An operator closes this circuit breaker by turning a handle against springs. Once they are nearly charged, this pawl must stop the handle from turning back, so that nobody can ease the contacts shut.

Positions are seen from the front, from the handle's axis (x right, z up).
- Pivot: a 4.85 mm post at x -9.1, z -28.6, with 3.25 mm of free length.
- A cam in the pawl's plane turns 110° anticlockwise and back. Its hub has a 13 mm radius. Its two teeth, 21° apart, have tips at 19.5 mm and roots at 17.3 mm.
- The teeth must drag the pawl aside on both strokes.
- At 110° a corner of the cam, of 4 mm radius about x -15.8, z -21.3, must stop against the pawl.
- A centring spring pulls from x -26.3, z -62.5 on a post with a 5.06 mm press seat.
- Holding torque: 12.7 N m from the springs and 25 N m from the hand.
- Greased, -5 to 40 °C; 4,000 a year.

The pawl works as a strut. Its nose reaches 16 mm from the pivot, so upright it ends 14 mm from the handle's axis: 1 mm clear of the hub, but 3.3 mm inside the tooth roots. Under the teeth it has to lean over. A handle that turns back tries to pull it upright, finds no room and jams.

The strut's line passes about 14 mm from the handle's axis, so it carries 37.7 N m / 0.014 m = 2.7 kN. On a tip 1 mm wide and 3 mm thick that is about 900 MPa. The pawl is therefore C45 with an induction-hardened nose. The rest stays soft, so the reamed holes keep their size.

The boss has a 6 mm radius because the cam's corner stops with its centre 10 mm from the pivot, and 4 mm of that is the corner itself. The tail's eye lies on the line to the spring's anchor, which points the nose at the shaft and lets it lean either way. The flat 3 mm profile is laser cut, and its holes are drilled and reamed.

The model, in build123d:

```python
"""Handle pawl. Its spring points it at the handle's shaft, and the cam's teeth drag it either way.

It is drawn about its pivot, with x right and y up as seen from the front, and its back on z = 0. HANDLE_AT and the points worked out from it count from the breaker's datum, not from the handle's axis.

It drops behind the first tooth when the springs are nearly charged, and behind the last near the end of the stroke, when the handle no longer holds the springs, so a handle that is let go can't ease the contacts shut"""

from math import acos, asin, atan2, cos, degrees, dist, radians, sin
from build123d import *

def polar(centre, radius, angle):
    return (centre[0] + radius * cos(radians(angle)), centre[1] + radius * sin(radians(angle)))


def heading(start, end):
    return degrees(atan2(end[1] - start[1], end[0] - start[0]))


def seen_from(origin, point):
    return (point[0] - origin[0], point[1] - origin[1])


def knee_of(first, first_length, second, second_length, hand):
    """The pin that joins two links, to the left (1) or right (-1) of the line between their other ends."""
    span = dist(first, second)
    spread = degrees(acos((first_length**2 + span**2 - second_length**2) / (2 * first_length * span)))
    return polar(first, first_length, heading(first, second) + hand * spread)


POST_SEAT_D = 5
HANDLE_AT = (-6.5, 276)
LINK_T = 3
HANDLE_SWING = 110
CAM_R = 30.5
CAM_CORNER_R = 4
CAM_TO = 132
PAWL_R = 30
PAWL_BOSS_R = 6
PAWL_L = 15.5
PAWL_TAIL = 12.5
PAWL_SPRING_REACH = 38
PAWL_SPRING_WAY = 243
CAM_CORNER = polar(HANDLE_AT, CAM_R - CAM_CORNER_R, CAM_TO + HANDLE_SWING - degrees(asin(CAM_CORNER_R / (CAM_R - CAM_CORNER_R))))
PAWL_AT = knee_of(HANDLE_AT, PAWL_R, CAM_CORNER, CAM_CORNER_R + PAWL_BOSS_R, 1)
PAWL_EYE, PAWL_SPRING_POST = (polar(PAWL_AT, reach, PAWL_SPRING_WAY) for reach in (PAWL_TAIL, PAWL_SPRING_REACH))


def holes(diameter, *points):
    with Locations(*points):
        Circle(diameter / 2, mode=Mode.SUBTRACT)


def limb(start, start_r, end, end_r):
    """Two round ends and the tangents between them."""
    along, spread = heading(start, end), degrees(acos((start_r - end_r) / dist(start, end)))
    left = [polar(start, start_r, along + spread), polar(end, end_r, along + spread)]
    right = [polar(start, start_r, along - spread), polar(end, end_r, along - spread)]
    with BuildSketch() as face:
        with BuildLine():
            Line(*right)
            ThreePointArc(right[1], polar(end, end_r, along), left[1])
            Line(left[1], left[0])
            ThreePointArc(left[0], polar(start, start_r, along + 180), right[0])
        make_face()
    return face.sketch


eye = seen_from(PAWL_AT, PAWL_EYE)
with BuildPart() as pawl:
    with BuildSketch():
        Circle(PAWL_BOSS_R)
        add(limb((0, 0), 3.5, polar((0, 0), PAWL_L, heading(PAWL_AT, HANDLE_AT)), 0.5))
        add(limb((0, 0), 5, eye, 5))
        holes(POST_SEAT_D, (0, 0), eye)
    extrude(amount=LINK_T)

result = pawl.part
```
